Behind each twin mains outlet of a power strip, a cover must close off the live parts and hold the contacts against the push of a plug, up to 100 N per outlet. Datum is the outlet body's back face and its centre; the body is 48.5 x 33.2 mm. Two posts, 4.6 mm thick and 7 mm high, stand 4.5 mm right of centre and 12.4 mm above and below, with pilot holes for 2.2 mm screws.

Three bare wires of 2.5 mm run along it, and out at both ends of all but the last cover, centred 1.25 mm behind the face at mid-height and 7 mm above and below. Earth is the middle one, and the outer two are at 230 V. The contacts wrap round them, 4.3 mm high, and end 3.1 mm behind the face. Covers repeat every 53 mm, and the housing leaves 34 mm of height. Yearly need: 100,000.

The cover touches live metal, so I use the same class of plastic as any contact carrier: PBT with 30% glass, V0, injection moulded with all channels on the core.

The plate is 52 x 33.2 x 1.5 mm, which leaves 1 mm to the next cover. It seats on the two posts, through 2.5 mm holes. The rim is 6.85 mm high, 0.15 mm short of the body, so the screws pull on the posts and not on the rim.

Barriers 1.2 mm thick part the three wires, since the contacts are only 7 - 4.3 = 2.7 mm apart. Under each wire a rib rises 3.8 mm and stops 0.1 mm behind the contacts: 7 - 3.1 - 0.1. A plug's push goes straight into it. The notches in the end walls are 3.5 mm wide at the mouth and narrow to 2.6 mm, so they find the wires as the cover goes on.

CAD program (FreeCAD, mm):

```python
"""Rear cover.

The origin is on the plate's inner face, 7 mm behind the outlet body's back face; z points forward, to the body.
"""

import math

import FreeCAD as App
import Part
from FreeCAD import Vector

MODULE = 53
PLAY = 0.15
DRAFT, ROOT_R = 0.6, 0.5
RECESS_H = 30.8
PIN_PITCH = 7
SHELL = 1.2
SEAT_PLAY = 0.1
BOSS_H = 7
SCREW_HOLE = 2.5
OUTLET_BOSSES = [(4.5, 12.4), (4.5, -12.4)]
COVER_L, COVER_T, COVER_RIB = MODULE - 1, 1.5, 1.2
BODY_H = RECESS_H + 2 * SHELL
CONTACT_T = 0.6
BUS_D = 2.5

rim, seat = BOSS_H - PLAY, BOSS_H - BUS_D - CONTACT_T - SEAT_PLAY


def drafted(length, width, height, draft, y=0, z=0):
    """A block that narrows from its full size at z, upwards or, with a negative height, downwards."""
    l, w, h = length / 2, width / 2, abs(height)
    inset = h * math.tan(math.radians(draft))
    block = Part.makeWedge(
        -l, 0, -w, -w + inset, -l + inset, l, h, w, w - inset, l - inset
    )
    # the wedge narrows along its y axis
    block.rotate(Vector(0, 0, 0), Vector(1, 0, 0), 90 if height > 0 else -90)
    block.translate(Vector(0, y, z))
    return block


cover = Part.makeBox(
    COVER_L, BODY_H, COVER_T, Vector(-COVER_L / 2, -BODY_H / 2, -COVER_T)
)
cover = cover.fuse(drafted(COVER_L, BODY_H, rim, DRAFT)).removeSplitter()

# a channel for each wire, with barriers between
channel_l = COVER_L - 2 * COVER_RIB
side_w = (BODY_H - 2 * COVER_RIB - PIN_PITCH - COVER_RIB) / 2
side_y = (PIN_PITCH + COVER_RIB + side_w) / 2
channels = [
    drafted(channel_l, side_w, -rim, DRAFT, -side_y, rim),
    drafted(channel_l, PIN_PITCH - COVER_RIB, -rim, DRAFT, 0, rim),
    drafted(channel_l, side_w, -rim, DRAFT, side_y, rim),
]
cover = cover.cut(channels)

# flared notches that find the wires and keep them apart
pins = (-PIN_PITCH, 0, PIN_PITCH)
cover = cover.cut(
    [drafted(COVER_L + 2, BUS_D + 1, -(rim - seat), 8, y, rim) for y in pins]
)

# ribs that take the plug's push on the contacts
cover = cover.fuse(
    [drafted(COVER_L - COVER_RIB, COVER_RIB, seat, DRAFT, y) for y in pins]
).removeSplitter()

# the long edges of the channel floors
inside = BODY_H / 2 - COVER_RIB / 2
floor_edges = [
    e
    for e in cover.Edges
    if abs(e.tangentAt(e.FirstParameter).x) > 0.9999
    and abs(e.CenterOfMass.y) < inside
    and abs(e.CenterOfMass.z) < 0.1
]
cover = cover.makeFillet(ROOT_R, floor_edges)

cover = cover.cut(
    [
        Part.makeCylinder(SCREW_HOLE / 2, COVER_T + rim, Vector(x, y, -COVER_T))
        for x, y in OUTLET_BOSSES
    ]
)

result = cover
Part.show(result)
```
